The upper storey of an indoor research robot carries a laptop, a camera mast and the controls. Datum: middle of the robot's front edge; x left, y back, in mm.

- Rests on four posts with M5 ends: (±132, 47), (±178, 405).
- Carries the laptop, 324 × 233, 27 N, centred at (0, 245.5), and 50 N of payload; sag at most 3 mm.
- Mast feet: M4 at x ±41.2 and ±61.2, y 30 and 52.
- Converter underneath: M4 at (−153, 165) and (−87, 165).
- Panel units: M16 stop button (−156, 416), M20 switch (−70, 398), M16 charging socket (70, 400).
- Grommets with 3.5 grooves: 25 hole (0, 80), 14 hole (−169, 112), 30 × 11 slot along x (101, 40).
- Stays within x ±225, y 0 to 485.
- Indoors, touched by hands. Ten a year.

The deck is a flat plate with many openings and no bends, so I cut it by laser from 5052-H32 sheet. Every opening comes out in the same cut, without tooling, and brushing takes off the burrs.

The grommets' 3.5 mm grooves suit 3.42 mm sheet. Between the post rows, 358 mm apart, 77 N at mid-span bends a plate 404 mm wide by F L³ / 48 E I = 0.8 mm. Bending across adds about 0.5 mm, which keeps the total below 3 mm. A 2 mm sheet would sag five times as much and fail.

At 404 × 440 mm the plate reaches past the rear posts and leaves a strip behind the laptop for switch, socket and stop button. Corners are rounded, 35 mm at the front and 15 mm at the rear, so none is sharp to people or door frames. Post holes are 5.5 mm and M4 holes 4.5 mm, for easy assembly. The panel units get 0.2 mm over their threads.

The model, in CadQuery:

```python
"""Upper deck."""

import cadquery as cq

SIDES = (1, -1)  # left, right
CLEAR = {2: 2.4, 2.5: 2.9, 3: 3.4, 4: 4.5, 5: 5.5, 6: 6.6}  # ISO 273 medium
DECK_T = 3.42
DECK_W, UPPER_L, UPPER_FRONT_R, DECK_REAR_R = 404, 440, 35, 15
POSTS = [(s * x, y) for x, y in ((132, 47), (178, 405)) for s in SIDES]
MAST_W = 60.325
MAST_D = 38.1
MAST_FRONT = 22
MAST_Y = MAST_FRONT + MAST_D / 2
BIG_PORT_D = 25
FOOT_DECK_HOLES = [(x, s * 11) for x in (11, 31) for s in SIDES]
FOOT_BOLTS = [(s * (MAST_W / 2 + x), MAST_Y + y) for s in SIDES for x, y in FOOT_DECK_HOLES]
CONVERTER_AT = (-120, 165)
CONVERTER_PITCH = 66
CONVERTER_BOLTS = [(CONVERTER_AT[0] + s * CONVERTER_PITCH / 2, CONVERTER_AT[1]) for s in SIDES]
CHARGING_AT = (70, 400)
CHARGING_M = 16
SLOT_AT, SLOT_L, SLOT_W = (101, 40), 30, 11
LAPTOP_PORT_AT, SMALL_PORT_D = (-169, 112), 14
HEAD_PORT_AT = (0, 80)  # behind the mast, for the leads of cameras and compass
STOP_AT = (-156, 416)
STOP_M = 16
SWITCH_AT, SWITCH_M = (-70, 398), 20  # behind the laptop
UPPER_HOLES = [(POSTS, CLEAR[5]), (FOOT_BOLTS + CONVERTER_BOLTS, CLEAR[4]), ([HEAD_PORT_AT], BIG_PORT_D), ([LAPTOP_PORT_AT], SMALL_PORT_D),
               ([STOP_AT], STOP_M + 0.2), ([SWITCH_AT], SWITCH_M + 0.2), ([CHARGING_AT], CHARGING_M + 0.2)]

deck = (
    cq.Workplane("XY")
    .box(DECK_W, UPPER_L, DECK_T, centered=(True, False, False))
    .edges("|Z and <Y").fillet(UPPER_FRONT_R)
    .edges("|Z and >Y").fillet(DECK_REAR_R)
)
for places, d in UPPER_HOLES:
    deck = deck.faces(">Z").workplane(origin=(0, 0, 0)).pushPoints(places).hole(d)
deck = deck.faces(">Z").workplane(origin=(0, 0, 0)).pushPoints([SLOT_AT]).slot2D(SLOT_L, SLOT_W).cutThruAll()

result = deck
```
